Design the inner side of a robot's thigh. Datum: hip pitch axis, X forward, Z up; the inner face is 19 mm from the leg's mid-plane.

- Hip drive, on the inner face: nose 102 mm, twelve M4 on 112 mm, two 3 mm dowels. Its output face, with the hip bracket on it, is 11 mm beyond the mounting face.
- Outer thigh frame, against the inner face: M6 threads at (−46, −62), (−46, −92), (−14, −74), (32, −72); 5 mm dowels at (−34, −76), (18, −73).
- Knee pin 15 mm at (0, −280), with a thrust washer 30 × 1.5 mm on the inner face.
- The straight knee must stop here: the shank offers a flat ledge at Z −320, from X 36 to 39.5. Half of 290 N m comes to this side.
- The hip's peak roll torque pulls with 4.9 kN in the plate's plane.
- A front cover needs an M3 thread at (53, −160).
- 300 a year, and 300 mirror images.

The 11 mm between the drive's two faces sets the thickness. A 6 mm plate and 4 mm M4 heads leave 1 mm to the hip bracket. The four M6 screws are countersunk and lie flush.

The load lies in the plate's own plane, which suits a flat part, so I mill it from 7075-T6. The outline runs as a broad ring round the drive and narrows to the knee. A window lightens the middle, leaving a band 22 mm wide behind and 10 mm in front, where the cover's thread sits.

Below the knee pin the plate ends in a lug. Its flat face is 8 mm long and stands 0.3 mm from the ledge when the leg is straight. At a lever of 38 mm it takes 145 / 0.038 = 3.8 kN. On the ledge's 3.5 mm that is a contact pressure of 3,800 / (3.5 × 6) = 181 MPa. The thrust washer sits in a 1.4 mm recess and stands 0.1 mm proud, so the shank runs on the washer and not on the plate.

The part in OpenSCAD (millimetres):

```openscad
// Thigh plate. Inner side of the thigh, with the hip pitch drive.

$fn = 180;
eps = 0.01;

THIGH = 280;
PRESS = 0.02;
LEAD = 0.5;
DOWEL_PLAY = 0.08;  // of a drive's two dowels, which clock a link or cap and catch an overload; the screws' friction carries the peak torque
CLEAR_4 = 4.5;
CLEAR_6 = 6.6;
SUNK_HEAD = 2.24;  // ISO 10642, times the thread

LARGE_D = 120;
LARGE_NOSE = 102;  // pilot of the case
LARGE_MOUNT = [112, 12];  // bolt circle, count

CASE_DOWEL = 3;
CASE_DOWEL_BESIDE = 5;
THIGH_GAP = 19;  // half the room between the thigh's two plates
THIGH_PLATE = 6;
KNEE_MOTOR = [10, -146];
KNEE_PIN = 15;
KNEE_LEDGE = 40;  // from the knee down to the shank's two ledges
// the face of the stop that meets a ledge: from and to, rounding, and gap with the leg straight
KNEE_LUG = [33, 41];
KNEE_LUG_CORNER = 3;
KNEE_LUG_PLAY = 0.3;
THRUST_WASHER = 30;  // outside
THRUST_SEAT = 1.4;

THIGH_OUT = THIGH_GAP + THIGH_PLATE;
THIGH_RING = LARGE_D / 2 + 2;

function polar(radius, angle, at = [0, 0]) = at + radius * [cos(angle), sin(angle)];

// The spots of a bolt circle; the direction turn falls midway between two.
function circle_of(pattern, turn = 0) =
    [for (k = [0 : pattern[1] - 1]) polar(pattern[0] / 2, turn + 360 * (k + 0.5) / pattern[1])];

// Two, each in the rib beside a screw, and not quite opposite.
function case_dowels(mount, turn = 0) =
    let (angle = 360 * (floor(mount[1] / 4) + 0.5) / mount[1] - 2 * CASE_DOWEL_BESIDE / mount[0] * 180 / PI)
    [for (way = [1, -1]) polar(mount[0] / 2, turn + way * angle)];

// Direction from the centre of circle a to where the band leaves it for b.
function leaving(a, b) =
    atan2(b[1] - a[1], b[0] - a[0]) - acos((a[2] - b[2]) / norm([b[0] - a[0], b[1] - a[1]]));

// Anticlockwise round a circle, clockwise round a hollow.
function sweep_of(angle, r) = angle - 360 * (r > 0 ? floor(angle / 360) : ceil(angle / 360));

// The outline of a band laid anticlockwise round circles [u, v, r]; a negative radius is a hollow.
module wrap(circles) {
    n = len(circles);
    ways = [for (k = [0 : n - 1]) leaving(circles[k], circles[(k + 1) % n])];
    polygon([
        for (k = [0 : n - 1])
            let (
                c = circles[k],
                from = ways[(k + n - 1) % n],
                sweep = sweep_of(ways[k] - from, c[2]),
                steps = max(2, ceil(abs(sweep) / 360 * $fn))
            )
            for (i = [0 : steps]) polar(c[2], from + sweep * i / steps, [c[0], c[1]])
    ]);
}

// Holes right through the plate.
module drilled(d, spots) {
    for (s = spots)
        translate([s[0], s[1], THIGH_GAP - eps])
            cylinder(d = d, h = THIGH_PLATE + 2 * eps);
}

// A bore with a lead-in chamfer at its mouth, from start toward end.
module seat(d, start, end, spots, lead = LEAD) {
    for (s = spots)
        translate([s[0], s[1], start])
            mirror([0, 0, end < start ? 1 : 0])
                translate([0, 0, -eps]) {
                    cylinder(d = d, h = abs(end - start) + 2 * eps);
                    cylinder(d1 = d + 2 * (lead + eps), d2 = d, h = lead + eps);
                }
}

// Dowel and screw holes round the pilot bore for the drive's nose.
module mount_face(turn = 0) {
    seat(LARGE_NOSE, THIGH_GAP, THIGH_OUT, [[0, 0]]);
    drilled(CASE_DOWEL + DOWEL_PLAY, case_dowels(LARGE_MOUNT, turn));
    drilled(CLEAR_4, circle_of(LARGE_MOUNT, turn));
}

THIGH_BOLTS = [[-46, -62], [-46, -92], [-14, -74], [32, -72]];
THIGH_DOWELS = [[-34, -76], [18, -73]];
THIGH_COVER_STAY = [polar(45, -18, KNEE_MOTOR)];
// both sides of the thigh end in a lug, which stops the straight knee
KNEE_END = [
    [0, -THIGH, 22],
    for (x = KNEE_LUG) [x, KNEE_LUG_CORNER + KNEE_LUG_PLAY - KNEE_LEDGE - THIGH, KNEE_LUG_CORNER],
    [60, -THIGH, -30]
];

// Drawn in x and z, with the thickness toward -y.
rotate([90, 0, 0])
difference() {
    translate([0, 0, THIGH_GAP])
        linear_extrude(THIGH_PLATE)
            wrap([
                [0, 0, THIGH_RING],
                [each KNEE_MOTOR, THIGH_RING],
                each KNEE_END,
                [each KNEE_MOTOR, THIGH_RING - 12],
                [62, -58, -20]
            ]);

    mount_face(turn = 180);

    translate([0, 0, THIGH_GAP - eps])
        linear_extrude(THIGH_PLATE + 2 * eps)
            wrap([[each KNEE_MOTOR, 40], [3, -226, 16]]);

    // countersunk from the outside
    seat(CLEAR_6, THIGH_OUT, THIGH_GAP, THIGH_BOLTS, (SUNK_HEAD * 6 - CLEAR_6) / 2);
    drilled(3, THIGH_COVER_STAY);
    drilled(5 + PRESS, THIGH_DOWELS);

    // thrust washer and knee pin
    translate([0, -THIGH, THIGH_GAP - eps])
        cylinder(d = THRUST_WASHER + 0.2, h = THRUST_SEAT + eps);
    seat(KNEE_PIN, THIGH_GAP + THRUST_SEAT, THIGH_OUT, [[0, -THIGH]]);
}
```
